On its rear deck our care robot carries a tablet and small items, and they must not slide off when it brakes at 2.4 m/s².

Datum: robot centre, y to the rear. The deck's plane is 462 mm above the ground at y 0 and rises 0.21 mm per mm toward the rear. A 1.6 mm trim on a 0.15 mm glue line covers it. Four 3.5 mm screws enter it at x ±36, y 165 and 225. A seam across the deck at y 120 should be hidden. Outside x ±70 the deck swells: stay 6 mm above its plane at y 205, rising to 13 mm at y 284. A stop button with a 40 mm head sits at y 342 and must stay free to a hand.

The tablet is 188 wide, 208 tall and 9 thick, and weighs 480 g. Staff lift it out with one hand. Surfaces are wiped with disinfectant. 50 a year.

Fifty a year, with a sloping floor and a leaning slot, points to sintered PA12: one piece, no tool. It is then filled and painted so that it wipes clean.

The tray is 200 mm wide and runs from y 112 to 284, so it covers the seam and ends well before the stop button. A 3 mm floor, 5 mm cheeks and a 34 mm front wall keep small things in.

The tablet stands in a slot 189 x 10 mm and 10 mm deep, leaning back 19° against a 4 mm wall. The slot's front lip holds its foot in braking, and the open top leaves it free to lift. A 9.3 mm slot would be too tight: sintering can take 0.3 mm, and filler and paint about 0.1 mm a face, which would leave 8.8 mm for a 9 mm tablet. From 10 mm, 9.5 mm is left. Four 10 mm feet, about 1 mm high, carry the floor at the screws. The rear corners are cut away beneath, 6.5 to 13.5 mm above the deck's plane.

That cut would go right through a flat floor, whose top is only 5.9 mm above the plane. Ahead of the slot it would leave a hole of 25 x 29 mm on each side, and small things would drop through onto the deck. So the floor steps up there, from x 67 to the cheek and from y 202 to the slot. Its top is 9.3 mm above the plane at y 202 and rises to 12.5 mm at y 236, and the cut leaves 3 mm of floor.

The slot's block reaches down into the floor. If it ended 5 mm higher, a groove would stay open under the front lip, 3.3 mm high and 6 mm deep, and a cloth can't clean that.

CAD program (FreeCAD, mm):

```python
"""Rack."""

import math

import FreeCAD as App
import Part
from FreeCAD import Vector

CLEAR = {3: 3.4, 4: 4.5, 5: 5.5, 6: 6.6, 8: 9}
BOSS_D = 10
DECK_Z, DECK_RISE = 462, 0.21  # the flat of the deck at y = 0, and its slope
TRIM_T = 1.6
GLUE_LINE = 0.15
LEG_X = 36
RACK_Y, RACK_HALF, RACK_SCREWS, TABLET, TABLET_LEAN = (112, 284), 100, (165, 225), (188, 9, 208), 19


def outline(*corners):
    """A face in YZ through corners (y, z) or (y, z, radius)."""
    points = [Vector(0, c[0], c[1]) for c in corners]
    ends, arcs = [], []
    for i, corner in enumerate(corners):
        p = points[i]
        if len(corner) == 2:
            ends.append((p, p))
            continue
        radius = corner[2]
        to_last = (points[i - 1] - p).normalize()
        to_next = (points[(i + 1) % len(points)] - p).normalize()
        half = to_last.getAngle(to_next) / 2
        reach = radius / math.tan(half)
        start, end = p + to_last * reach, p + to_next * reach
        middle = p + (to_last + to_next).normalize() * (radius / math.sin(half) - radius)
        ends.append((start, end))
        arcs.append((i, Part.Arc(start, middle, end).toShape()))
    arcs = dict(arcs)
    edges = []
    for i in range(len(corners)):
        if i in arcs:
            edges.append(arcs[i])
        edges.append(Part.LineSegment(ends[i][1], ends[(i + 1) % len(ends)][0]).toShape())
    return Part.Face(Part.Wire(edges))


def along_x(face, start, end):
    """An outline in (y, z), drawn out along x."""
    return face.translated(Vector(start, 0, 0)).extrude(Vector(end - start, 0, 0))


def rod(place, d, start, end):
    """A cylinder along the z of a place."""
    cylinder = Part.makeCylinder(d / 2, abs(end - start), Vector(0, 0, min(start, end)))
    return cylinder.transformed(place.toMatrix())


def block(place, length, width, height, z=0):
    """A box centred in x and y on a place, from z upwards."""
    box = Part.makeBox(length, width, height, Vector(-length / 2, -width / 2, z))
    return box.transformed(place.toMatrix())


def pos(x, y, z):
    return App.Placement(Vector(x, y, z), App.Rotation())


def tilted(x, y, z, angle):
    return App.Placement(Vector(x, y, z), App.Rotation(Vector(1, 0, 0), angle))


WIDE = 450  # beyond the base on every side
DECK_SLOPE = math.degrees(math.atan(DECK_RISE))


def on_deck(x, y, lift=0):
    return tilted(x, y, DECK_Z + DECK_RISE * y, DECK_SLOPE) * pos(0, 0, lift)


def rack_screws(lift):
    return [on_deck(side * LEG_X, y, lift) for y in RACK_SCREWS for side in (1, -1)]


def tablet_place():
    return tilted(0, 246, DECK_Z + DECK_RISE * 246 + 15, -TABLET_LEAN)


def top(y, z):
    return (y, DECK_Z + DECK_RISE * y + z)


(front, back), floor, lift = RACK_Y, 3, GLUE_LINE + TRIM_T + 1
cheek = outline(
    top(front, 3),
    top(back, 3),
    (*top(back - 4, 80), 6),
    (*top(back - 44, 88), 6),
    (*top(back - 62, 56), 20),
    (*top(front + 40, 44), 20),
    (*top(front + 4, 46), 8),
)
middle = on_deck(0, (front + back) / 2, lift)
rest = tablet_place() * pos(0, 0, -13)

rack = block(middle, 2 * RACK_HALF - 8, back - front, floor)
rack = rack.multiFuse(
    [along_x(cheek, side * (RACK_HALF - 5), side * RACK_HALF) for side in (1, -1)]
    + [
        block(on_deck(0, front + 6, lift), 2 * RACK_HALF - 8, 5, 34),
        # the tablet leans on this
        block(rest * pos(0, TABLET[1] / 2 + 2, 0), 2 * RACK_HALF - 8, 4, 82),
        # it reaches into the floor, and leaves no groove
        block(rest * pos(0, -1, -4), 2 * RACK_HALF - 8, TABLET[1] + 7, 27),
    ]
).removeSplitter()

# with room for sintering, filler and paint
rack = rack.cut(block(tablet_place() * pos(0, -0.5, 0), TABLET[0] + 1, TABLET[1] + 1, 100))
rack = rack.cut(block(middle, 2 * RACK_HALF + 2, 2 * (back - front), 30, -30))

# the floor steps up over the next cut
step = outline(
    top(RACK_SCREWS[1] - 23, 4),
    top(RACK_SCREWS[1] + 11, 4),
    top(RACK_SCREWS[1] + 11, 12.5),
    top(RACK_SCREWS[1] - 23, 9.3),
)
rack = rack.multiFuse(
    [along_x(step, side * (RACK_HALF - 33), side * (RACK_HALF - 4)) for side in (1, -1)]
).removeSplitter()

# the deck rises under its rear corners
shoulder = outline(
    top(RACK_SCREWS[1] - 20, 0),
    top(back + 5, 0),
    top(back + 5, 14),
    top(RACK_SCREWS[1] - 20, 6.5),
)
for side in (1, -1):
    rack = rack.cut(along_x(shoulder, side * (RACK_HALF - 30), side * WIDE))

rack = rack.multiFuse([rod(p, BOSS_D, -0.95, 1) for p in rack_screws(lift)]).removeSplitter()  # feet
for p in rack_screws(lift):
    rack = rack.cut(rod(p, CLEAR[4], -2, 6))

result = rack.removeSplitter()
Part.show(result)
```
